Please close the back of the wheel drive. The gearmotor sits in a 30 mm through bore at the end of the rover's arm, and its encoder, 21 mm across, ends exactly flush with the arm's inner face. Nothing may press on it.

Measured from that face and the bore's axis: the arm's end is 50 mm across; the bore's mouth is stepped to 33.8 mm, 1.15 mm deep, for a 30 x 1.5 mm O-ring; four M4 button-head screws, heads 7.6 mm across, pass through the arm on a 40 mm circle and hold the wheel's axle on the other side. Their heads bear on your part, and the wheel's load adds up to 160 N to each screw's pull. The rover's body is 27 mm away. Fine basalt dust everywhere; 12 a year.

The axle's screws clamp through this part, so it has to be stiff and flat: a disc turned from 6061, 49 mm across and 3 mm thick, just inside the arm's 50 mm end. The M4 holes are 4.5 mm on the 40 mm circle, which keeps the 7.6 mm heads on the flat.

A 29.94 mm spigot centres it. At 2 mm it reaches past the O-ring's step into the bore itself, and it holds the ring in place while the cap goes on. The flat face then squeezes the ring from 1.5 to 1.15 mm, or 23%.

Because the encoder ends level with the arm, the cap is hollowed to 24 mm diameter, 1.5 mm below its seating face. That leaves 1.5 mm of air behind the encoder, 1.5 mm round it, and a 1.5 mm floor. Spigot and seal face are cut in one chucking, so they run square.

The part in build123d (millimetres):

```python
"""Motor cap. Closes the arm behind the encoder; z = 0 lies on the arm's inner face, and z runs into the bore."""

import math
from build123d import *

FIT = 0.03
FLANGE_PCD = 40
SPIGOT_D = 30
CAP_D, CAP_T, CAP_SPIGOT_L, CAP_HOLLOW_D, CAP_HOLLOW_H = 49, 3, 2, 24, 1.5
CLEAR = {2.5: 2.9, 3: 3.4, 4: 4.5, 5: 5.5}  # clearance holes
SUB = Mode.SUBTRACT
HANGING = (Align.CENTER, Align.CENTER, Align.MAX)


def circle_of(pcd, count, start=45):
    """Evenly spaced points on a pitch circle."""
    angles = [math.radians(start + 360 * k / count) for k in range(count)]
    return [(pcd / 2 * math.cos(a), pcd / 2 * math.sin(a)) for a in angles]


def half_section(points):
    """The section of a round piece from (diameter, z, optional chamfer) corners."""
    with BuildSketch(Plane.XZ) as section:
        with BuildLine():
            Polyline([(p[0] / 2, p[1]) for p in points], close=True)
        make_face()
        for d, z, size in [p for p in points if len(p) == 3]:
            chamfer(section.vertices().sort_by_distance((d / 2, z, 0))[0], size)
    return section.sketch


spigot = SPIGOT_D - 2 * FIT
with BuildPart() as cap:
    revolve(half_section([(0, -CAP_T), (CAP_D, -CAP_T, 0.5), (CAP_D, 0), (spigot, 0), (spigot, CAP_SPIGOT_L, 0.4), (CAP_HOLLOW_D, CAP_SPIGOT_L), (CAP_HOLLOW_D, -CAP_HOLLOW_H), (0, -CAP_HOLLOW_H)]))
    with Locations(*circle_of(FLANGE_PCD, 4)):
        Cylinder(CLEAR[4] / 2, CAP_T, align=HANGING, mode=SUB)

result = cap.part
```
